A timer on the wall of an air shower has two digits and three push keys behind a steel panel. A tinted polycarbonate film, 0.2 mm thick and 74 x 74 mm with 2 mm corners, covers them. We need the layer that holds this film to the panel.

From the film's centre, x to the right and y up: the digits' window in the panel is 28 x 22 mm, at (0, 12). The keys come through 14 mm holes at x -20, 0 and 20, y -20. At rest their tops stand 0.3 mm in front of the panel's face. The film mustn't press on them until a finger does, and should then give easily.

The digits must be read without anything in front of them but the film. The passage is wiped with 70% isopropanol, which must not creep in to the board. One goes into each tunnel: 100 a year.

The keys stand 0.3 mm out of the panel, so a film stuck straight onto it would press on them all the time. The spacer is 0.4 mm thick and leaves 0.1 mm of air over each key.

It is PET film with adhesive on both sides, laser cut, which needs no tool for 100 a year.

Its outline is that of the cover film, 74 x 74 mm, and its window that of the digits, 28 x 22 mm. Round each key it leaves 17 mm free, more than the panel's 14 mm hole. A film held at its rim gets softer with the square of the span: (14 / 17)² = 0.68, so a finger needs about a third less force to bend it.

Larger holes would soon meet, as the keys are 20 mm apart; 3 mm of adhesive remains between them. To the outer edge there is at least 8.5 mm all round, unbroken, against the wiping liquid.

CAD program (build123d, mm):

```python
"""Overlay spacer. Adhesive on both sides; it leaves the film free round each key.

The origin is the panel's middle, and the film's centre lies at (-20, 0). z runs from the film to the panel, so x points left as one faces it.
"""

from build123d import *

DIGITS = (28, 22)
DIGITS_AT = (-20, 12)
KEYS = [(x, -20) for x in (-40, -20, 0)]
OVERLAY = (74, 74)
OVERLAY_AT = (-20, 0)
OVERLAY_SPACER_T = 0.4
KEY_FREE = 17
X, Y, Z = Vector(1, 0, 0), Vector(0, 1, 0), Vector(0, 0, 1)
STANDING = (Align.CENTER, Align.CENTER, Align.MIN)


def facing(point, way=Z, across=None):
    """A place at point, with its z along way and its x along across."""
    return Plane(Vector(point), x_dir=across or (Y if abs(way.X) > 0.5 else X), z_dir=way).location


def holes(spots, d, depth, way=Z):
    with Locations(*[facing(spot, way) for spot in spots]):
        Cylinder(d / 2, depth, align=STANDING, mode=Mode.SUBTRACT)


def plate(size, t, radius=2):
    with BuildPart() as part:
        with BuildSketch():
            RectangleRounded(*size, radius)
        extrude(amount=t)
    return part.part


with BuildPart() as part:
    with Locations(OVERLAY_AT):
        add(plate(OVERLAY, OVERLAY_SPACER_T))
    with Locations(DIGITS_AT):
        add(plate(DIGITS, OVERLAY_SPACER_T), mode=Mode.SUBTRACT)
    holes(KEYS, KEY_FREE, OVERLAY_SPACER_T)

result = part.part
```
